- Displaces the air that draws liquid into a pipette tip: at least 300 µL in a 15.5 mm stroke.
- Datum: lower face of a 6 × 4 mm magnet, at home. The piston hangs on this face, is moved by it both ways and is pulled off by hand. The magnet's cup narrows to 5.7 mm.
- Seal: a greased PTFE lip, 4.97 mm, between 24.7 and 26.3 mm below the datum. Drag about 2 N.
- Guide bush above the seal: 5.2 mm bore.
- Cylinder shoulder 48 mm below the datum. The magnet works from 2.5 mm below home to 15.5 mm above, and the piston must halt it at 3.5 mm below. At the upper stop, 16.5 mm above home, the lip must still be closed.
- Users remove it for the autoclave (121 °C) and refit it without instructions.
- 20,000 a year.

300 µL over 15.5 mm needs 19.4 mm². A diameter of 5 mm gives 19.6 mm², or 304 µL, and suits the lip and the bush.

The length follows from the stop: 48 − 3.5 = 44.5 mm. At the upper stop the full diameter still reaches about 1 mm below the lip, so the seal stays closed.

The magnet calls for a ferritic steel; 430 is magnetic and stands steam. Austenitic 304 would barely be held.

Both ends are alike: flat, for full contact with the magnet, and tapered by 0.3 mm over 0.8 mm, to enter the PTFE lip without cutting it. Either end can go up, so a user cannot refit it wrongly.

There is no groove, thread or head, so the blank is simply cut from wire and pointed in one blow. Centreless grinding then gives the diameter along the whole length, and polishing the finish that the lip runs on. The ends are ground flat.

The model, in OpenSCAD:

```openscad
// Piston, upright on its lower end at z = 0; the datum, the magnet's lower face, is at z = 44.5.

$fn = 96;

piston_d = 5;
piston_l = 44.5;

// Revolves an outline of (r, z) about Z.
module spin(profile) {
    rotate_extrude() polygon(profile);
}

// A pin with a lead-in and a flat at each end: either end takes the seal or the magnet.
function piston_outline(stock = 0) =
    let (r = piston_d / 2 + stock, low = -stock, top = piston_l + stock)
    [[0, low], [r - 0.3, low], [r, 0.8], [r, piston_l - 0.8], [r - 0.3, top], [0, top]];

spin(piston_outline());
```
